Design the friction washer for a small slip clutch on a robot joint's motor shaft. Two alike clamp a loose steel brake wheel; when the wheel is caught, the shaft must slip between them.
- Shaft end: Ø14 with two flats 13.2 mm across, ending at a Ø14.8 shoulder.
- Brake wheel: hard steel, 1.5 mm thick, Ø14.2 bore.
- A wave spring, 19 mm outside and 14.3 mm inside, presses the set with up to 110 N. From shoulder to spring there is 3.9 mm.
- Slip torque is at most 0.55 Nm, shared by both washers.
- The first washer lies partly in a Ø21 hole.
- It runs dry, close to encoders, so it mustn't seize or shed grease.
- 240 a year.

Dry steel on steel would gall, so the washer is phosphor bronze against the hard brake wheel. The stack gives the thickness: (3.9 - 1.5) / 2 = 1.2 mm, which is a sheet that a laser cuts cleanly. Tumbling takes off the burr that would otherwise score the wheel.

The outside matches the spring at 19 mm and stays 1 mm clear of the hole round it. The rubbing ring, from 14.2 to 19 mm, has 125 mm², so 110 N presses with only 0.9 MPa. For 0.55 Nm on two faces at 8.3 mm radius, friction must be 0.30. That is believable for a dry pair, but must be measured.

The bore is 14.2 mm with two flats 13.4 mm across. It slides freely to follow the spring, yet turns with the shaft. Each washer passes 0.28 Nm through flats 4.7 mm wide. With the play, two of the shaft's edges bear on them 2.0 mm off centre, with about 70 N each.

CAD program (build123d, mm):

```python
"""Clutch washer. It slides on the shaft's rear end and turns with its flats."""

import math
from build123d import *

TAIL = 14
TAIL_FLATS = 13.2
CUT_PLAY = 0.2
CLUTCH_D = 19
CLUTCH_WASHER = 1.2
ADD = Mode.ADD


def sin(a):
    return math.sin(math.radians(a))


def tan(a):
    return math.tan(math.radians(a))


def outline(corners):
    """A face through corners (x, y). A third number breaks the corner: a chamfer if positive, a radius if negative."""
    runs = []
    for a, b, c in zip(corners[-1:] + corners[:-1], corners, corners[1:] + corners[:1]):
        p, size = Vector(*b[:2]), b[2] if len(b) > 2 else 0
        u, v = (Vector(*a[:2]) - p).normalized(), (Vector(*c[:2]) - p).normalized()
        half = u.get_angle(v) / 2
        back = size if size >= 0 else -size / tan(half)
        crown = [p + (u + v).normalized() * -size * (1 / sin(half) - 1)] if size < 0 else []
        runs.append([p + u * back, *crown, p + v * back] if size else [p])
    edges = []
    for run, following in zip(runs, runs[1:] + runs[:1]):
        if len(run) > 1:
            edges.append(Edge.make_three_point_arc(*run) if len(run) == 3 else Edge.make_line(*run))
        if (following[0] - run[-1]).length > 1e-6:
            edges.append(Edge.make_line(run[-1], following[0]))
    return Face(Wire(edges))


def oblong(x0, x1, y0, y1, corner=0):
    return [(x0, y0, corner), (x1, y0, corner), (x1, y1, corner), (x0, y1, corner)]


def turn(section, mode=ADD, on=Location()):
    """Revolves the half section (r, z) about the z axis of on."""
    revolve(on * (Plane.XZ * outline(section)), Axis.Z.located(on), mode=mode)


def slab(corners, z0, z1, mode=ADD, on=Plane.XY):
    extrude(on.offset(z0) * outline(corners), z1 - z0, dir=on.z_dir, mode=mode)


def block(x0, x1, y0, y1, z0, z1, mode=ADD):
    slab(oblong(x0, x1, y0, y1), z0, z1, mode)


def ring_section(outside, bore, z0, z1, edge=0):
    return oblong(bore / 2, outside / 2, z0, z1, edge)


def flats(across, z0, z1, mode):
    """The two driving flats of a motor shaft, or of a bore that sits on it."""
    for side in (-1, 1):
        block(side * across / 2, side * 8, -3.5, 3.5, z0, z1, mode)


outside = CLUTCH_D
thick = CLUTCH_WASHER
play = CUT_PLAY

with BuildPart() as p:
    turn(ring_section(outside, TAIL + play, 0, thick))
    flats(TAIL_FLATS + play, 0, thick, ADD)

result = p.part
```
